Four status lamps sit on a circuit board inside the robot's forehead, and the owner has to see them from across the room. Bring their light out.

Datum: the inner face of the shell wall, at the middle of the lamp row; z outward, directions as seen from the front. The wall is 2.2 mm thick and has four 1.5 mm holes in a level row at 5.2 mm pitch. The lamps stand straight behind them on a board whose face is at z = -6.5; leave 1.5 mm over the board for them. The power button's anchor and the rib beside it lie close by, from 6.3 mm to the right and 2.8 mm above the row.

There is no load beyond a fingertip on the wall. The piece should go in as one and stay without screws. 30,000 a year.

Clear polycarbonate carries the light, and one injection moulding replaces four loose rods. A bar, 19.6 × 4 × 1.4 mm, joins them, bonds to the inside of the wall and takes the gate on its edge, away from the light's path. It reaches 2 mm above the row and so passes 0.8 under the button's anchor.

In front, four rods of 1.25 mm fill the 1.5 mm holes with 0.12 of play each, enough for the error in pitch, and end level with the wall's outside. Behind, the rods are thicker, 2.2 mm at the tip, to gather more of each lamp's light. They end at z = -4.8, which leaves 1.7 over the board. They widen toward the bar for draft.

The shared bar lets a little light across to the neighbouring lamps. I accept that for a single piece.

CAD program (FreeCAD, mm):

```python
"""Light pipe. Four rods on a bar, from the status lamps through the shell's wall."""

import math
import FreeCAD as App
import Part
from FreeCAD import Vector

DRAFT = 1
WALL = 2.2
STATUS_LAMPS, STATUS_D = [(-59.5 + 5.2 * k, 85) for k in range(4)], 1.5


def rod(at, d, start, end, draft=0.0):
    """A round of diameter d at start, which widens toward the end by its draft."""
    length, base = end - start, Vector(*at, start)
    if not draft:
        return Part.makeCylinder(d / 2, length, base)
    grown = d / 2 + length * math.tan(math.radians(draft))
    return Part.makeCone(d / 2, grown, length, base)


def slot(length, width):
    """A face with round ends, centred on the origin and long in x."""
    r = width / 2
    x = length / 2 - r
    return Part.Face(Part.Wire([
        Part.LineSegment(Vector(-x, -r, 0), Vector(x, -r, 0)).toShape(),
        Part.Arc(Vector(x, -r, 0), Vector(x + r, 0, 0), Vector(x, r, 0)).toShape(),
        Part.LineSegment(Vector(x, r, 0), Vector(-x, r, 0)).toShape(),
        Part.Arc(Vector(-x, r, 0), Vector(-x - r, 0, 0), Vector(-x, -r, 0)).toShape(),
    ]))


step = STATUS_LAMPS[1][0] - STATUS_LAMPS[0][0]
spots = [((k - 1.5) * step, 0) for k in range(len(STATUS_LAMPS))]
pipe = slot(3 * step + 4, 4).extrude(Vector(0, 0, -1.4))
rods = [rod(at, STATUS_D - 0.25, 0, WALL) for at in spots]
rods += [rod(at, 2.2, -4.8, -1.4, DRAFT) for at in spots]
pipe = pipe.multiFuse(rods).removeSplitter()

result = pipe
Part.show(result)
```
